Every evening the operator takes the chocolate wheel off its shaft, with wet or greasy hands and no tools. Design the screw that holds it on. The wheel is HDPE, 20 mm thick with a 20 mm bore. It sits on a spigot that ends 0.5 mm below the wheel's outer face and is tapped M8, 20 mm deep. Two 6.2 mm holes, 17 mm either side of the axis, go right through the wheel; dowels in them take the drive, so the screw only has to keep the wheel against its flange. The wheel weighs 2.8 kg and turns at 45 rpm. In front of the screw, the belt frame comes within 13 mm of the wheel's outer face; the frame is drawn out before the wheel comes off, so the screw then has room to leave its thread. Chocolate splashes here. 40 a year.

Grip and cover decide the head. At 48 mm diameter it turns easily by hand, and it reaches past the dowel holes, whose far edges are 20 mm from the axis, so chocolate can't pack into them. It is 10 mm thick, which leaves 3 mm to the belt frame. The rim gets a knurl, which the model leaves out, and both edges are chamfered.

The spigot stops short of the wheel's face, so the head presses on the wheel itself. A hand torque of 1 N m gives at most 600 N, spread over about 1,300 mm² of plastic: 0.5 MPa, too little to mark HDPE.

The M8 end is 15 mm long, inside the 20 mm thread, with an undercut below the head so that it seats flat. It is turned in one piece from 304, with no joint to trap food.

The model, in FreeCAD:

```python
"""Wheel screw."""

import FreeCAD as App
import Part
from FreeCAD import Vector

RELIEF = {5: (3.8, 1.5), 6: (4.6, 1.5), 8: (6.2, 2)}  # a thread's undercut: diameter, width
WHEEL_KNOB_D = 48
WHEEL_KNOB_T = 10


def turned(*points):
    """A body of revolution about z, through (diameter, z) points."""
    outline = [Vector(d / 2, 0, z) for d, z in points]
    profile = Part.Face(Part.makePolygon(outline + outline[:1]))
    return profile.revolve(Vector(0, 0, 0), Vector(0, 0, 1), 360)


def stud(d, length):
    """The outline of a threaded end under z = 0, with its chamfer and undercut."""
    root, relief = RELIEF[d]
    return (0, -length), (root, -length), (d, (d - root) / 2 - length), (d, -relief), (root, -relief), (root, 0)


screw = turned(
    *stud(8, 15),
    (WHEEL_KNOB_D - 2, 0),
    (WHEEL_KNOB_D, 1),
    (WHEEL_KNOB_D, WHEEL_KNOB_T - 1),
    (WHEEL_KNOB_D - 2, WHEEL_KNOB_T),
    (0, WHEEL_KNOB_T),
)

result = screw
Part.show(result)
```
